Eight earth wires, each from a 20 A cord, come together at one M6 stud in an indoor power module and end in 6.35 x 0.8 mm push-on terminals with sleeves 9.3 mm wide and 6 mm thick. The part is clamped on the stud between a nut below and a toothed washer and nut above, which end 5.9 mm over its clamped face. Taking the stud's axis as datum, the upright barrel of the supply's earth lug, 8.4 mm across, rises past the part 11.7 mm to one side, and along that same line two breaker cases leave 39.8 mm, centred on the stud. The part must not turn while its nut is tightened; 3,000 are needed yearly.

Room between the breakers sets the pitch. Four tabs a side at 9.7 mm make 38.8 mm, and neighbouring sleeves still clear by 0.4 mm.

The part is a U of tinned copper, 0.8 mm thick to suit the terminals. A stamping die wouldn't pay at 3,000 a year, so the blank is laser-cut. Its sides are 16.5 mm tall and only 15.4 mm apart inside, so it is folded over a mandrel.

The lug's barrel does a second job. A slot 9.4 mm wide, open at one end of the floor, fits round it with 0.5 mm on each side. When the nut is tightened, the slot meets the barrel and stops the comb turning. The slot ends 7 mm from the stud's axis, which leaves a full seat for the washer.

At 17 mm wide, the U keeps the two rows of sleeves 10.2 mm apart, clear of the barrel. The tabs start 8.5 mm up, above the nut.

The part in CadQuery (millimetres):

```python
"""Earth comb."""

import cadquery as cq

m6_clear = 6.6
tab_w, tab_t, tab_l, tab_chamfer, tab_hole, tab_hole_down = 6.35, 0.8, 8, 0.9, 1.7, 4
comb_w = 17
comb_h = 8.5
earth_comb = (4, 9.7)
lug_offset = 11.7
barrel_d = 8.4
earth_slot_w = barrel_d + 1
STANDING = (True, True, False)


def comb_length(tabs, pitch):
    return tabs * pitch


def make_comb(tabs, pitch):
    length, top = comb_length(tabs, pitch), comb_h + tab_l

    # channel of sheet tab_t thick, bent to an inner radius of tab_t
    inside = (
        cq.Workplane("XY", origin=(0, 0, tab_t))
        .box(2 * length, comb_w - 2 * tab_t, top, centered=STANDING)
        .edges("|X and <Z")
        .fillet(tab_t)
    )
    channel = (
        cq.Workplane("XY")
        .box(length, comb_w, top, centered=STANDING)
        .edges("|X and <Z")
        .fillet(2 * tab_t)
        .cut(inside)
    )

    teeth = (
        cq.Workplane("XY")
        .rarray(pitch, 1, tabs, 1)
        .box(tab_w, 2 * comb_w, top, centered=STANDING)
        .edges("|Y and >Z")
        .chamfer(tab_chamfer)
        .union(cq.Workplane("XY").box(length, 2 * comb_w, comb_h, centered=STANDING))
    )
    tab_holes = (
        cq.Workplane("XZ", origin=(0, 0, top - tab_hole_down))
        .rarray(pitch, 1, tabs, 1)
        .circle(tab_hole / 2)
        .extrude(comb_w, both=True)
    )
    m6_hole = cq.Workplane("XY").circle(m6_clear / 2).extrude(top, both=True)

    return channel.intersect(teeth).cut(tab_holes).cut(m6_hole)


# the supply lug's barrel stands in this slot, and keeps the comb from turning
slot_l = comb_length(*earth_comb)
slot = (
    cq.Workplane("XY")
    .center(earth_slot_w / 2 - lug_offset - slot_l / 2, 0)
    .rect(slot_l, earth_slot_w)
    .extrude(tab_t)
)

result = make_comb(*earth_comb).cut(slot)
```
